- This screw sets a plastic slipper against a roller chain inside a sealed case, from outside, and must also pull it back.
- Case wall: 11 mm thick, threaded M6. A nut 5.2 high locks the screw on the wall's outer face.
- Slipper: blind hole 6.2 wide and 6 deep, ending in a drill point where the tip bears. With a new chain the tip is up to 20.3 mm inside the wall's outer face.
- A 2 mm cross pin in the slipper has its axis 3.1 mm back from the tip and 3.0 mm off the screw's axis. The screw must turn past it.
- As the chain wears, the slipper moves 14 mm further in.
- Thrust: up to 800 N.
- Oil or grease inside, mud and water outside.
- 140 a year.

The length follows from the stack: 20.3 to the tip, 5.2 for the nut, 14 of adjustment and 2 under the head, where the thread runs out and the nut can't go, make 41.5 mm. A shank of 40 mm would give only 12.5 of the 14 mm of adjustment, so it is 42 mm long, which gives 14.5.

To pull the slipper back yet turn freely, the screw has a groove beside the pin. It starts 2 mm from the tip and is 2.2 wide, 0.2 more than the pin. Its root is 3.8 mm in diameter, which leaves 0.1 mm to the pin, while the full 6 mm tip ahead of it can't pass. In thrust alone the root is the weakest section: 800 N over 11.3 mm² is 71 MPa.

The chain's drag on the slipper loads the screw harder, where it leaves the wall. With a friction of 0.1 on oiled plastic, 80 N act on the slipper's face, which lies 5.6 mm beyond the tip, so up to 20.3 + 14 - 11 + 5.6 = 28.9 mm from there. That is 2310 N mm on the thread's 4.77 mm core, or 217 MPa, and the thrust adds 45 MPa: 262 MPa in all. Soft 304 yields at about 210 MPa, so the bar must be cold-drawn, with a yield strength of at least 350 MPa.

Stainless 304 stands the wet outside. The thread alone would let oil out and water in, so thread and nut get a non-hardening thread sealant each time the screw is set. I turn the screw from hexagon bar, so the head, 10 across flats and 4 high, needs no milling. A 0.6 mm chamfer leads the tip into thread and slipper.

The part in CadQuery (millimetres):

```python
"""Slipper screw. Turns in its slipper, whose pin lies in the groove. z = 0 is the head's underside, and the tip looks to -z; the groove's place is given from the tip."""

import math
import cadquery as cq

SLIPPER_SCREW = (6, 42)
SCREW_HEAD = 4
SCREW_GROOVE = (3.8, 2, 2.2)

FLATS = {3: 5.5, 4: 7, 5: 8, 6: 10, 8: 13, 10: 16, 12: 18, 16: 24, 25: 32}


(d, long), (root, start, wide) = SLIPPER_SCREW, SCREW_GROOVE
groove = [(d / 2, start), (root / 2, start), (root / 2, start + wide), (d / 2, start + wide)]
head = cq.Workplane("XY").polygon(6, 2 * FLATS[d] / math.sqrt(3)).extrude(SCREW_HEAD)
screw = (
    cq.Workplane("XZ", origin=(0, 0, -long))
    .polyline([(0, 0), (d / 2 - 0.6, 0), (d / 2, 0.6), *groove, (d / 2, long), (0, long)])
    .close()
    .revolve(360, (0, 0, 0), (0, 1, 0))
    .union(head)
)

result = screw
```
